Design a strip that hides the rails and belt of a horizontal axis from the front. It bridges two posts and touches nothing between them.

Datum: the posts' front faces, which share one plane, and the middle of the axis. The posts stand 450 mm apart inside and 506 mm outside. Each has two M4 threads, at 248 mm from the middle and 14 mm above and below the centre line.

A carriage runs behind the strip, 3 mm behind the plane; the round buffers on its ends come to 2 mm behind it. Its arms reach forward past the strip at 41.5 mm above and below the centre line, and the head they carry passes 16 mm in front of the plane. The strip must stay clear of all three, even when a hand brushes its middle with 20 N.

It is in full view and gets wiped clean of silicone. We need 400 a year.

Clearance decides this part. The strip is 80 mm wide, which leaves 1.5 mm to each arm, and 506 mm long, to finish flush with the posts.

Thickness follows from the 20 N touch. At 3.5 mm in the middle the section has about 240 mm⁴. With free ends it would give 20 x 450³ / (48 x 69,000 x 240) = 2.3 mm, and touch the carriage's buffers at 2 mm. But the strip bears on the posts' inner edges, and the screws hold it down 23 mm further out, so its ends are nearly fixed. Fixed ends give 20 x 450³ / (192 x 69,000 x 240) = 0.57 mm, and bending over those 23 mm brings it to about 0.63 mm, inside the 2 mm. A hard push, of about 60 N, will still close the gap.

The front is crowned: flat across the middle 40 mm, then curving down to edges about 1.5 mm thick. The M4 heads, 8 mm across and 14 mm off centre, sit wholly on the flat.

A constant crowned section 506 mm long suits extrusion in 6063-T6. Sawing and four 4.5 mm holes finish it, and anodising gives a surface that wipes clean.

CAD program (CadQuery, mm):

```python
"""X cover, lying on its back: z = 0 is the plane of the posts' front faces, z points to the front, and y runs along the posts."""

import cadquery as cq

clear = {3: 3.4, 4: 4.5, 5: 5.5, 6: 6.6, 8: 9}
base_x = 225
post_w = 28
cover_u, cover_t, cover_edge, cover_crown, x_cover_screw = 40, 3.5, 1.5, (29.5, 100), (248, 14)


def both_sides(*points):
    """The right half of an outline, and its mirror image."""
    return [*points, *[(-x, y) for x, y in reversed(points)]]


def four(a, b):
    return [(i * a, j * b) for i in (-1, 1) for j in (-1, 1)]


def cover_strip(v0, v1, m, screws):
    # Crowned; its middle is flat, so that the screws seat
    points = both_sides((cover_u, 0), (cover_u, cover_edge), (cover_crown[0], cover_t))
    profile = (
        cq.Sketch()
        .polygon([*points, points[0]])
        .vertices("<X or >X")
        .fillet(0.5)
        .reset()
        .vertices(">Y")
        .fillet(cover_crown[1])
        .reset()
    )
    return (
        cq.Workplane("YZ", origin=(v0, 0, 0))
        .placeSketch(profile)
        .extrude(v1 - v0)
        .copyWorkplane(cq.Workplane("XY", origin=(0, 0, cover_t)))
        .pushPoints(screws)
        .hole(clear[m])
    )


def make_x_cover():
    return cover_strip(-base_x - post_w, base_x + post_w, 4, four(*x_cover_screw))


result = make_x_cover()
```
